This is the moving closure of a small vacuum valve. Heights are from its sealing face.

- Seat: flat ring, 16 mm inside, 30 mm outside. An O-ring of 2 mm cord seals on a 19 mm circle and must stay in when the valve opens.
- Outer half of the O-ring's groove: a separate ring, 25 mm outside, 2.2 mm high, 22.4 mm bore at its back.
- Bellows: end crest 23.5 mm across, at height 4.3, joined vacuum-tight for good.
- Spring: 15.5 mm outside, 11.3 inside, stands at 4.3, 164 to 202 N.
- Stem: M5 foot 7 mm long, shoulder 6.92 mm across, at height 14; pulls with up to 613 N.
- Stop: a 10.8 mm boss with a 7 mm bore meets the plate's top at full lift.
- Vacuum below and outside the bellows; no trapped gas; 150 °C bake.
- The shop has a laser welder but no face-grooving tool.
- 1,500 a year.

With no face-grooving tool, the trick is to cut only half a groove. The plate carries the inner flank, undercut at 30°, and an open floor 1.55 mm deep that an ordinary turning tool reaches. The separate ring centres on a 22.36 mm step and closes the groove. The cord is squeezed 22%.

316L suits both the vacuum and the welds. The lip for the bellows is 0.3 mm thick over a 1 mm relief, so the laser melts a thin edge instead of heating the whole plate.

A 10.8 mm hub rises to 14 mm inside the spring, centres it and meets the stop. It is tapped M5, 8.5 mm deep. The drill's point leaves 2.7 mm of solid metal to the sealing face, so no thread opens into the vacuum.

A 0.8 mm hole beside the inner flank vents the corner behind the O-ring. The lip is rounded to 0.15 mm to spare the rubber.

The model, in OpenSCAD:

```openscad
// Plate.

$fn = 96;

EDGE = 0.3;
DRILL_POINT = 140;
THICK_CORD = 2;
M5 = 5;
M5_CORE = 4.2;
BOSS_D = 10.8;
PLATE_D = 25;
PLATE_T = 3;
PLATE_H = 14;
PLATE_TAP = 8.5;
PLATE_DRILL = 10.5;
PLATE_SEAL_D = 17;
PLATE_GROOVE = 1.55;
MOUTH_W = 1.6;
DOVETAIL = 30;
MOUTH_R = 0.15;
RETAINER_BORE = 22.4;  // the dovetail's outer flank is a ring of its own, so that its floor can be turned
RETAINER_H = 2.2;
RETAINER_SEAT_D = RETAINER_BORE - 0.04;
FLOOR_R = 0.2;
BLEED_D = 0.8;  // vents the inner corner behind the O-ring to the inner side of the seat; the separate ring has a hole for the outer one
BLEED_DEPTH = 1.6;
BLEED_R = 7.7;
BELLOWS_OD = 23.5;
LIP_T = 0.3;
LIP_ROOT_D = BELLOWS_OD - 1.5;
LIP_RELIEF = 1;
SEAL_LINE_D = PLATE_SEAL_D + THICK_CORD;
LIP_H = LIP_RELIEF + LIP_T;
eps = 0.01;

function unit(v) = v / norm(v);

// Arc of radius r that rounds corner p on the way from a to b.
function rounded(a, p, b, r, steps = 12) =
    let (
        u = unit(a - p),
        v = unit(b - p),
        half = acos(u * v) / 2,
        c = p + unit(u + v) * r / sin(half),
        t = p + u * r / tan(half) - c,
        start = atan2(t[1], t[0]),
        sweep = -sign(cross(u, v)) * (180 - 2 * half)
    )
    [for (i = [0 : steps])
        let (angle = start + sweep * i / steps)
        c + r * [cos(angle), sin(angle)]];

// A solid of revolution about Z, from [radius, z] corners.
module turned(points) {
    rotate_extrude() polygon(points);
}

// The room that a drill leaves under z = 0.
module drilled(d, depth) {
    turned([
        [0, eps],
        [0, -depth - d / 2 / tan(DRILL_POINT / 2)],
        [d / 2, -depth],
        [d / 2, eps]
    ]);
}

// A thin rim over a relief. The bellows' last crest lies on it, and the two edges are fused from outside.
module weld_lip() {
    turned([
        [0, -eps],
        [LIP_ROOT_D / 2, -eps],
        [LIP_ROOT_D / 2, LIP_RELIEF],
        [BELLOWS_OD / 2, LIP_RELIEF],
        [BELLOWS_OD / 2, LIP_H],
        [0, LIP_H]
    ]);
}

// Point at height z on the inner flank that keeps the plate seal in.
function dovetail(z) = [(SEAL_LINE_D - MOUTH_W) / 2 - z * tan(DOVETAIL), z];

module seal_plate() {
    lip = dovetail(0);
    root = dovetail(PLATE_GROOVE);
    seat = [RETAINER_SEAT_D / 2, PLATE_GROOVE];
    turned(concat(
        [[0, 0]],
        rounded([0, 0], lip, root, MOUTH_R),
        rounded(lip, root, seat, FLOOR_R),
        [
            seat,
            [RETAINER_SEAT_D / 2, RETAINER_H],
            [PLATE_D / 2, RETAINER_H],
            [PLATE_D / 2, PLATE_T],
            [0, PLATE_T]
        ]
    ));
}

module boss() {
    turned([
        [0, 0],
        [BOSS_D / 2, 0],
        [BOSS_D / 2, PLATE_H - EDGE],
        [BOSS_D / 2 - EDGE, PLATE_H],
        [0, PLATE_H]
    ]);
}

module plate() {
    difference() {
        union() {
            seal_plate();
            translate([0, 0, PLATE_T]) weld_lip();
            boss();
        }
        translate([0, BLEED_R, 0]) rotate([180, 0, 0]) drilled(BLEED_D, BLEED_DEPTH);
        translate([0, 0, PLATE_H - PLATE_TAP]) cylinder(d = M5, h = PLATE_TAP + eps);
        translate([0, 0, PLATE_H]) drilled(M5_CORE, PLATE_DRILL);
    }
}

plate();
```
